We need the mounting between a servo and the cast housing of its belt reducer. The reducers drive the axes of a plasma cutting table and travel with them. The mounting must also give the belt 5 mm of adjustment in all.

Datum: the nominal motor axis, and the tops of the housing's two posts.

- Posts: 48 mm to either side of the axis, across the belt. Each has two M6 threads, 17 mm either way along the belt.
- Servo: flange 80 mm square and 8 mm thick, with a 70 mm spigot 3 mm high and four clearance holes for M6 on a 90 mm circle, on the diagonals. The shaft reaches 35 mm from the flange.
- Motor pulley: 42 mm across, filling the 20 mm just below the post tops.
- Large pulley: its rim comes to 47.8 mm from the motor axis, level with the post tops.

The belt pulls with up to 300 N, 10 mm below the post tops. Yearly need: 120.

A flat plate across the two posts does the job. It is 84 x 112 x 8 mm, milled from 6061 because it travels with the axis.

Four slots of 11.6 x 6.6 mm over the post threads let the plate slide 5 mm along the belt. At 112 mm wide, it takes these slots outside the motor: a 12 mm washer there still clears the servo's flange by 2 mm. The length stops 42 mm from the axis, so the large pulley stays about 3 mm away when the belt is slackest.

The bore is 70 mm right through. It centres the spigot, with a 0.8 mm lead-in, and the 42 mm pulley passes through it.

The servo's screws go into M6 threads in the plate, which use its full 8 mm. A plate thicker than 15 mm would keep the 35 mm shaft from filling the 20 mm pulley; this one leaves 7 mm to spare.

The model, in CadQuery:

```python
"""Motor plate. servo 80 input; the slots tension the belt.

z = 0 is the face that the servo sits on, 8 mm above the post tops.
"""

import cadquery as cq

# servo 80, 750 W, rotor 2.9 kg cm2
SPIGOT = 70
CIRCLE = 90
SCREW = 6

CLEAR = 6.6
LEAD_IN = 0.8
MOTOR_PLATE_T = 8
MOTOR_PLATE = (84, 112)
BELT_TAKE_UP = 5

part = (
    cq.Workplane("XY", origin=(0, 0, -MOTOR_PLATE_T))
    .box(*MOTOR_PLATE, MOTOR_PLATE_T, centered=(True, True, False))
    .edges("|Z")
    .fillet(6)
)

part = part.faces(">Z").workplane(origin=(0, 0, 0)).hole(SPIGOT)

# A chamfer at the mouth of a seat.
part = part.faces(">Z").edges(cq.selectors.RadiusNthSelector(-1)).chamfer(LEAD_IN)

part = (
    part.faces(">Z")
    .workplane(origin=(0, 0, 0))
    .polarArray(CIRCLE / 2, 45, 360, 4)
    .hole(SCREW)
)

part = (
    part.faces(">Z")
    .workplane(origin=(0, 0, 0))
    .rarray(34, 96, 2, 2)
    .slot2D(CLEAR + BELT_TAKE_UP, CLEAR)
    .cutThruAll()
)

result = part
```
